A countershaft for a small geared car; the same piece also serves as a fixed tie elsewhere in the chassis.

- It runs in plain round holes of 4.9 mm, in two beams, 7.8 and 7.4 mm thick, whose middles are 24 mm apart.
- Gears sit at 8 and 16 mm from the first beam's middle, and a stop at 32 mm. All have cross-shaped holes, 4.66 mm over the tips with 1.83 mm arms, and are held by friction.
- Its ends may stand out no further than 4 mm from the first beam's middle and 36 mm the other way.
- Torque between the gears: 0.06 N m stalled, at up to 1,170 rpm free.
- Side forces at the gears: 7.5 N and 10 N, in the same direction.
- Gears are slid on by hand. No lubricant.
- 100,000 a year.

Every wheel on the shaft has a cross hole, so the shaft is a cross all along: 4.7 mm over the tips with 1.87 mm arms. The round tips run in the 4.9 mm holes with 0.2 mm of play. Length is 39.6 mm, 0.2 mm short of the limit at each end, and the ends are rounded to find the holes.

The load sits between the beams. The second beam carries (7.5 × 8 + 10 × 16) / 24 = 9.2 N, so the shaft bends by 9.2 × 8 = 73 N mm at the second gear. On 7.1 mm³ that is about 10 MPa. Torsion adds 60 × 1.87 / 16.4 = 7 MPa in shear.

Acetal bears both and runs dry in plastic holes. Fillets of 0.5 mm in the inner corners ease the stress there. A two-half mould gated at one end forms it without slides.

The part in FreeCAD (millimetres):

```python
"""Axle 5. It lies along X with its middle at the origin; the first beam's middle is at X = -16."""

import math
import FreeCAD as App
import Part
from FreeCAD import Vector

PITCH = 8.0
AXLE, AXLE_ARM = 4.7, 1.87  # over the tips, and the width of an arm
CROSS_CORNER = 0.5
ALONG_X = Vector(1, 0, 0)


def turned(points):
    """The solid that a (radius, place) outline sweeps about X."""
    outline = [Vector(at, 0, r) for r, at in points]
    face = Part.Face(Part.makePolygon(outline + outline[:1]))
    return face.revolve(Vector(0, 0, 0), ALONG_X, 360)


def cross(across, arm, start, end):
    length = end - start
    flat = Part.makeBox(length, 2 * across, arm, Vector(start, -across, -arm / 2))
    upright = Part.makeBox(length, arm, 2 * across, Vector(start, -arm / 2, -across))
    section = flat.fuse(upright).removeSplitter()
    corners = [e for e in section.Edges if math.hypot(e.CenterOfMass.y, e.CenterOfMass.z) < arm]
    section = section.makeFillet(CROSS_CORNER, corners)
    # the seams of the round solids lie in the gaps between the arms
    tips = Part.makeCylinder(across / 2, length, Vector(start, 0, 0), ALONG_X)
    return section.common(tips.rotated(Vector(0, 0, 0), ALONG_X, 45))


def shaft(start, end):
    """A length of cross axle with rounded ends."""
    r = AXLE / 2 + 0.05
    first = [(r - 0.7, start), (r - 0.25, start + 0.25), (r, start + 0.8)]
    ends = turned([(0, start), *first, (r, end - 0.8), (r - 0.25, end - 0.25), (r - 0.7, end), (0, end)])
    axle = cross(AXLE, AXLE_ARM, start, end)
    return axle.common(ends.rotated(Vector(0, 0, 0), ALONG_X, 45)).removeSplitter()


count = 5

result = shaft(-count * PITCH / 2 + 0.2, count * PITCH / 2 - 0.2)
Part.show(result)
```
